Please design the rear side member of a hammer mill's base. Measure x from the chamber's middle (motor toward -x), y outward from the side of the plenum opening, z up from the stand.

- It lies on the stand and carries half of 7.1 t plus a 6 kN feeder.
- M20 studs: x = -2,870, -935, 1,000 at y = 55.
- Plenum bolts M12 from below, into separate pads: x = ±90, ±270, ±510, ±760 at y = 55.
- The motor deck stands on it at y = 5, z = 254, from x = -2,920. A 12 mm floor plate meets it up to x = 1,100.
- A 45 mm door rail, axis y = 107, z = 266, runs from x = -2,687 to 800 and ends in a 70 mm cap. Three rollers bring 3.2 kN.
- The door's guide strip needs an upright face at z = 80 to 135.
- Door stop: two M10 at x = -2,828, z = 77 and 177.

Nothing may reach into the opening. We build 20 a year.

The studs stand outside an opening that must stay clear, so I use a channel with its back to the opening and its flanges outward. The studs' nuts are then reached from the aisle.

No mill rolls a channel of 254 x 88 mm that is 12 mm thick all round with square inside corners, so it is welded from three strips of 12 mm S235 plate: the web 254 wide, the flanges 76. The two corner welds go through the full thickness, are ground flush outside, and stand out 8 mm at most inside, so that the plenum's pads lie flat. The channel is then straightened, coped, drilled and tapped. Its height brings the 12 mm web under the deck's foot, and the rail lies on the corner of its upper flange. One roller brings 1.07 kN at 95 mm from the web. Spread over about 150 mm of flange, that is 1,070 x 95 / (150 x 12² / 6) = 28 MPa.

Past x = 800 I cope away the web and upper flange, because the rail's 70 mm cap would run into that flange. The lower flange goes on to x = 1,100 for the last stud and the floor plate, and the cope slopes down to it over 50 mm.

Holes are 22 mm for the studs and 13.5 mm for the plenum's bolts. The door stop's two are tapped M10 through the web.

The model, in CadQuery:

```python
"""Rear channel."""

import cadquery as cq

BASE_DRIVE_X, BASE_TAIL_X = -2920, 1100
BASE_Y = 670  # from the mill's middle to the channel's back, which is y = 0 here
CHANNEL_H, CHANNEL_W, CHANNEL_T = 254, 88, 12  # parallel flanges without a root fillet
COPE_X, COPE_Z = (800, 850), 95  # past the housing only the lower flanges run on
ANCHOR_X = (-2870, -935, 1000)
FLANGE_HOLE_Y = 725
PAD_X = (-760, -510, -270, -90, 90, 270, 510, 760)
STOP_Z = 127
STOP_PITCH = 100
STOP_HOLE_X = 28
WALL_X = 790
DOOR_TRAVEL = 2000
KEEPER_T = 10


def either(size):
    return -size, size


CLEAR = {4: 4.5, 5: 5.5, 6: 6.6, 8: 9, 10: 11, 12: 13.5, 16: 17.5, 20: 22, 24: 26}  # clearance holes
COPE = [(COPE_X[0], CHANNEL_H), (COPE_X[0], COPE_Z), (COPE_X[1], CHANNEL_T), (BASE_TAIL_X, CHANNEL_T), (BASE_TAIL_X, CHANNEL_H)]
STOP_X = -WALL_X - KEEPER_T - DOOR_TRAVEL


def make_front_channel():
    """Its back lies on y = 0, its flanges point to the front."""
    tip, web, top = -CHANNEL_W, -CHANNEL_T, CHANNEL_H - CHANNEL_T
    channel = (
        cq.Workplane("YZ", origin=(BASE_DRIVE_X, 0, 0))
        .polyline([(0, 0), (0, CHANNEL_H), (tip, CHANNEL_H), (tip, top), (web, top), (web, CHANNEL_T), (tip, CHANNEL_T), (tip, 0)])
        .close()
        .extrude(BASE_TAIL_X - BASE_DRIVE_X)
    )
    cope = cq.Workplane("XZ").polyline(COPE).close().extrude(CHANNEL_W)
    anchor_holes = (
        cq.Workplane("XY")
        .pushPoints([(x, BASE_Y - FLANGE_HOLE_Y) for x in ANCHOR_X])
        .circle(CLEAR[20] / 2)
        .extrude(CHANNEL_T)
    )
    pad_holes = (
        cq.Workplane("XY")
        .pushPoints([(x, BASE_Y - FLANGE_HOLE_Y) for x in PAD_X])
        .circle(CLEAR[12] / 2)
        .extrude(CHANNEL_T)
    )
    stop_holes = (
        cq.Workplane("XZ")
        .pushPoints([(STOP_X - STOP_HOLE_X, STOP_Z + z) for z in either(STOP_PITCH / 2)])
        .circle(10 / 2)  # M10
        .extrude(CHANNEL_T)
    )
    return channel.cut(cope).cut(anchor_holes).cut(pad_holes).cut(stop_holes)


result = make_front_channel().mirror("XZ")
```
